A cart's drive wheel steers by walking a small gear round a large fixed one. You have the small one.

The fixed gear has 80 teeth, module 2, 20° pressure angle, and is 20 mm thick. The two axes are 98 mm apart. Take the fixed gear's top face as zero, downward positive. The motor's shaft points up: 12 mm across, with its shoulder at 22 mm and its end at 0.5 mm. It has a 4 × 4 × 16 key centred at 9.5 mm, standing 1.5 mm proud, and an M5 thread in its end for a screw and washer.

The shaft turns at up to 60 rpm, both ways, with up to 9 N m. The mesh is open to shop dust and gets grease only at service. 50 a year are needed.

The centre distance settles the tooth count: 2 × 98 / 2 − 80 = 18 teeth. At 20° that is just enough to avoid undercut roots.

Each of these teeth meets the big gear more often than one of its mates does, in dust and with little grease. So the pinion is the harder of the pair: 16MnCr5, turned, hobbed, broached and case-hardened, then ground in the bore.

Strength is ample. 9 N m on an 18 mm pitch radius is 500 N, and over the 20 mm of shared face it bends the teeth with about 40 MPa. The key's flank sees 1,500 N / (12 × 1.5 mm) = 83 MPa.

The teeth run the full 22 mm from the shaft's shoulder to the end. That overlaps the fixed gear by 2 mm below, and the end washer clamps the pinion against the shoulder. Between the keyway's corners and the tooth roots 7.5 mm of steel remains.

The part in CadQuery (millimetres):

```python
"""Steering pinion. The fixed gear's top face is z = 0 and z points up, so the brief's depths are negative here."""

import math
import cadquery as cq

MODULE, BACKLASH = 2, 0.1
STEER_TEETH = 18
STEER_SHAFT = 12
KEYS = {25: (8, 7, 4), 20: (6, 6, 3.5), 18: (6, 6, 3.5), 12: (4, 4, 2.5)}  # DIN 6885 by shaft: wide, high, depth in the shaft
STEER_FACE = 22


def polar(r, angle):
    return r * math.cos(math.radians(angle)), r * math.sin(math.radians(angle))


def tooth_flank(teeth):
    """Points (radius, half angle) from root to tip of a 20 degree involute tooth as a hob leaves it."""
    pitch, pressure, tip_r, deep = MODULE * teeth / 2, math.radians(20), 0.38 * MODULE, 1.25 * MODULE
    base, half = pitch * math.cos(pressure), (math.pi * MODULE / 2 - BACKLASH) / 2
    sunk = deep - tip_r
    aside = half + sunk * math.tan(pressure) + tip_r / math.cos(pressure)
    flank = []
    for slope in (math.pi / 2, math.radians(45), pressure):
        run = sunk / math.tan(slope)
        u, v = run + tip_r * math.cos(slope), pitch - sunk - tip_r * math.sin(slope)
        flank.append((math.hypot(u, v), (aside + run) / pitch - math.atan2(u, v)))
    for k in range(1, 5):
        r = flank[2][0] + (pitch + MODULE - flank[2][0]) * k / 4
        roll = math.acos(base / r)
        flank.append((r, half / pitch + math.tan(pressure) - pressure - math.tan(roll) + roll))
    return flank


def toothed(teeth, z, face):
    """A spur gear's rim about z, with a tooth on +x."""
    flank = tooth_flank(teeth)
    outline = cq.Workplane("XY", origin=(0, 0, z))
    for k in range(teeth):
        turn = 360 * k / teeth
        up, down = ([polar(r, turn + s * math.degrees(a)) for r, a in flank] for s in (-1, 1))
        outline = outline.lineTo(*up[0]) if k else outline.moveTo(*up[0])
        for i in (1, 3, 5):
            outline = outline.threePointArc(up[i], up[i + 1])
        outline = outline.lineTo(*down[-1])
        for i in (5, 3, 1):
            outline = outline.threePointArc(down[i], down[i - 1])
    return outline.close().extrude(face)


def keyway_top(d):
    """How far from the axis a hub's keyway reaches."""
    return d / 2 + KEYS[d][1] - KEYS[d][2] + 0.3


def keyed_bore(d, z0, z1):
    """A bore with a keyway on +x and a lead-in at both ends."""
    r, lead = d / 2, 0.5
    bore = (
        cq.Workplane("XZ")
        .polyline([(0, z0), (r + lead, z0), (r, z0 + lead), (r, z1 - lead), (r + lead, z1), (0, z1)])
        .close()
        .revolve(360, (0, 0), (0, 1))
    )
    keyway = cq.Workplane("XY", origin=(0, 0, z0)).box(
        keyway_top(d), KEYS[d][0], z1 - z0, centered=(False, True, False)
    )
    return bore.union(keyway)


result = toothed(STEER_TEETH, -STEER_FACE, STEER_FACE).cut(keyed_bore(STEER_SHAFT, -STEER_FACE, 0))
```
